Needed: the bottom member of a side bay in a machine guard. It lies on the steel table between two uprights, ties them together and holds the guard down.

- The uprights are 30 mm slotted profile, 562 mm apart face to face. Their slots hold the heads of M8 x 20 button-head screws behind 2.2 mm lips; the screws lie 15 mm above the table and are turned through holes in the uprights.
- The table has M6 threads, 81 and 481 mm from the front upright's face, on the uprights' centre line.
- A side panel of 5.6 kg closes the bay above. One of its holders, 18 mm long, clips at mid-length into an 8.2 mm slot that faces up.
- Lint and enamel dust settle here.
- The left and right bays are alike; 80 pieces a year.

I cut the sill from the same kind of 30 x 30 mm slotted profile as the uprights, in 6063-T6, 562 mm long. It then lines up with them, and its top slot takes the panel holder as it is.

For the end joints the 6.8 mm core hole is tapped M8, 24 mm deep. The screws enter 17.8 mm.

Two 6.6 mm holes take M6 socket screws down into the table. A 10 mm head cannot pass the 8.2 mm slot mouth, so I open the slot to 11 mm at these places, down to its floor at 9 mm. There the head has a flat seat and ends 3 mm below the top face. Below it 21 mm of profile remains, so an M6 x 30 screw reaches 9 mm into the table, 1.5 diameters.

The holes are 200 mm either side of the middle and leave the slot whole where the panel holder clips in.

The model, in FreeCAD:

```python
"""Side sill. z runs along it from the front upright's face, y points up; the table is at y = -15."""

import FreeCAD as App
import Part
from FreeCAD import Vector

DEPTH = 950
PROFILE, SLOT_MOUTH, SLOT_LIP, SLOT_WIDE, SLOT_FLOOR, PROFILE_CORE = 30, 8.2, 2.2, 16.5, 9, 6.8  # slot B8
POST_Y = (DEPTH - PROFILE) / 2
SIDE_POST_Y = -132
SIDE_BAY_W = POST_Y - SIDE_POST_Y - PROFILE
SIDE_SILL_SCREWS = (-200, 200)
Y, Z = Vector(0, 1, 0), Vector(0, 0, 1)
ORIGIN = Vector(0, 0, 0)


def drill(shape, d, depth, at, way):
    return shape.cut(Part.makeCylinder(d / 2, depth, at, way))


def counterbore(shape, d, depth, head, sunk, at, way):
    shape = drill(shape, d, depth, at, way)
    return drill(shape, head, sunk, at, way)


def symmetric(half):
    points = [Vector(u, v, 0) for u, v in half + [(-u, v) for u, v in reversed(half)]]
    return Part.Face(Part.makePolygon(points + points[:1]))


length = SIDE_BAY_W
tapped = (0, 1)
screws = SIDE_SILL_SCREWS

face = PROFILE / 2
bar = Part.makeBox(PROFILE, PROFILE, length, Vector(-face, -face, 0))
bar = bar.makeFillet(2, [e for e in bar.Edges if e.Length > PROFILE + 1])

groove = symmetric([(4.25, face - SLOT_FLOOR), (SLOT_WIDE / 2, face - 5), (SLOT_WIDE / 2, face - SLOT_LIP), (SLOT_MOUTH / 2, face - SLOT_LIP), (SLOT_MOUTH / 2, face + 1)])
slot = groove.extrude(Z * length)
for angle in (0, 90, 180, 270):
    bar = bar.cut(slot.rotated(ORIGIN, Z, angle))
bar = drill(bar, PROFILE_CORE, length, ORIGIN, Z)

for end in tapped:
    bar = drill(bar, 8, 24, Vector(0, 0, end * length), -Z if end else Z)
for z in screws:
    bar = counterbore(bar, 6.6, PROFILE, 11, SLOT_FLOOR, Vector(0, face, length / 2 + z), -Y)

result = bar.removeSplitter()
Part.show(result)
```
